- Job: insulate the winding slots of a small stepper's stator from one end and hold the end turns. A second one enters from the other end.
- Datum: the stack's end face, z = 0, outward positive. The stack is 31.5 mm long, with a 26 mm bore.
- Eight poles at 45 degrees, stems 3 mm wide. The slots between them run from 14.2 to 18.9 mm from the axis, measured along the poles, with 1.4 mm mouths to the bore and 0.3 mm corner radii.
- Winding: 36 turns of 0.4 mm wire on each pole, wound in place through the mouths. The end turns build up 2.4 mm. Class B heat.
- Four 1.3 mm leads pass in pairs at 15.6 mm radius, 5.25 mm up, at 135 and 225 degrees. They must be tied down there.
- Room in the end cap, round a boss of about 23 mm: an octagon 38.3 mm across flats up to 3.6 mm, and 34.9 mm across its diagonal flats from there to 7.2 mm.
- 4,000 a year.

Eight separate slot papers would have to be placed by hand and wouldn't hold the end turns. One moulding in heat-stabilised PA6 does both.

Eight liners with 0.75 mm walls reach 15.5 mm into the slots. Two formers therefore leave 0.5 mm between their tips at mid-stack, so they never meet before they seat. The liners start 0.1 mm clear of the iron and taper by 0.6 degrees, which frees them from the mould and eases them into the slots. Each is open toward the bore, so that the wire can enter.

On the end face lies a 0.8 mm plate with an outer rim and inner flanges, both 3.3 mm high. The channel between them is 2.5 mm deep and takes the 2.4 mm build of wire.

Two lugs, 2 mm wide and 0.8 mm thick, rise to 6.9 mm at 135 and 225 degrees. The leads are lashed to them, so a pull doesn't reach the solder joints.

The model, in CadQuery:

```python
"""Coil former. One half of the slot insulation; it lies on the stack at z = 0 and its liners reach to the stack's middle."""

import math
import cadquery as cq

POLES = 8
POLE_PITCH = 360 / POLES
STATOR_BORE = 26
STEM_W, SHOE_R, YOKE_R, SLOT_MOUTH = 3, 14.2, 18.9, 1.4
LINER, LINER_L, FORMER_DRAFT = 0.75, 15.5, 0.6
FORMER_PLATE, FORMER_H, FORMER_LAP = 0.8, 3.3, 0.1
TAB_R, TAB_T, TAB_W, TAB_TOP, TAB_ANGLES = 14.15, 0.8, 2, 6.9, (135, 225)  # the leads are lashed to two lugs on the former
COIL_R = (SHOE_R + YOKE_R) / 2


def tan(degrees):
    return math.tan(math.radians(degrees))


def polar(radius, degrees):
    return radius * math.cos(math.radians(degrees)), radius * math.sin(math.radians(degrees))


def octagon(flats):
    """A square with its corners cut to the same width."""
    a, b = flats / 2, flats / math.sqrt(2) - flats / 2
    return [(a, -b), (a, b), (b, a), (-b, a), (-a, b), (-a, -b), (-b, -a), (b, -a)]


def drafted(outline, start, end, draft):
    """A prism between two heights; outline(inset) gives its corners, and it narrows from start to end."""
    return (
        cq.Workplane("XY", origin=(0, 0, start))
        .polyline(outline(0)).close()
        .workplane(offset=end - start)
        .polyline(outline(abs(end - start) * tan(draft))).close()
        .loft(ruled=True)
    )


def in_slots(body):
    """A copy of the body in every winding slot."""
    solid = body.val()
    return cq.Workplane("XY").polarArray(0, POLE_PITCH / 2, 360, POLES).eachpoint(lambda loc: solid.moved(loc))


def oblong(x0, x1, y0, y1):
    return lambda i: [(x0 + i, y0 + i), (x1 - i, y0 + i), (x1 - i, y1 - i), (x0 + i, y1 - i)]


def slot_outline(inset, mouth=None):
    """The winding slot that lies along +x, between two poles; with mouth it opens that wide toward the bore."""
    half = POLE_PITCH / 2
    c, s = polar(1, half)
    shoe, yoke, stem = SHOE_R + inset, YOKE_R - inset, STEM_W / 2 + inset
    side = [(u * c + v * s, v * c - u * s) for u, v in ((shoe, stem), (yoke, stem))]
    if mouth:
        side = [(STATOR_BORE / 2 - 2, -mouth / 2), ((shoe - mouth / 2 * s) / c, -mouth / 2), *side]
    return [*([] if mouth else [(shoe / c, 0)]), *side, (yoke / c, 0), *[(x, -y) for x, y in reversed(side)]]


def liner_outline(inset):
    return slot_outline(0.1 + inset)


def liner_room(inset):
    return slot_outline(0.1 + LINER + inset, SLOT_MOUTH + 0.4 - 2 * inset)


def former_channel():
    """The room for the end turns, between the rim and the pole flanges."""
    mouth = drafted(oblong(STATOR_BORE / 2 - 2, COIL_R + 1, -SLOT_MOUTH / 2 - 0.2, SLOT_MOUTH / 2 + 0.2), FORMER_PLATE, FORMER_H, -FORMER_DRAFT)
    return (
        drafted(lambda i: octagon(2 * (YOKE_R - 0.1 - LINER - i)), FORMER_PLATE, FORMER_H, -FORMER_DRAFT)
        .cut(drafted(lambda i: octagon(2 * (SHOE_R + 0.1 + LINER - i)), FORMER_PLATE, FORMER_H, FORMER_DRAFT))
        .union(in_slots(mouth))
    )


former = (
    drafted(lambda i: octagon(2 * (YOKE_R + FORMER_LAP - i)), 0, FORMER_H, FORMER_DRAFT)
    .cut(drafted(lambda i: octagon(2 * (SHOE_R - FORMER_LAP - i)), 0, FORMER_H, -FORMER_DRAFT))
    .union(in_slots(drafted(liner_outline, 0, -LINER_L, FORMER_DRAFT)))
    .cut(in_slots(drafted(liner_room, FORMER_PLATE, -LINER_L, FORMER_DRAFT)))
    .cut(former_channel())
)
tab = drafted(oblong(TAB_R, TAB_R + TAB_T, -TAB_W / 2, TAB_W / 2), FORMER_H, TAB_TOP, FORMER_DRAFT)
for angle in TAB_ANGLES:
    former = former.union(tab.rotate((0, 0, 0), (0, 0, 1), angle))

result = former
```
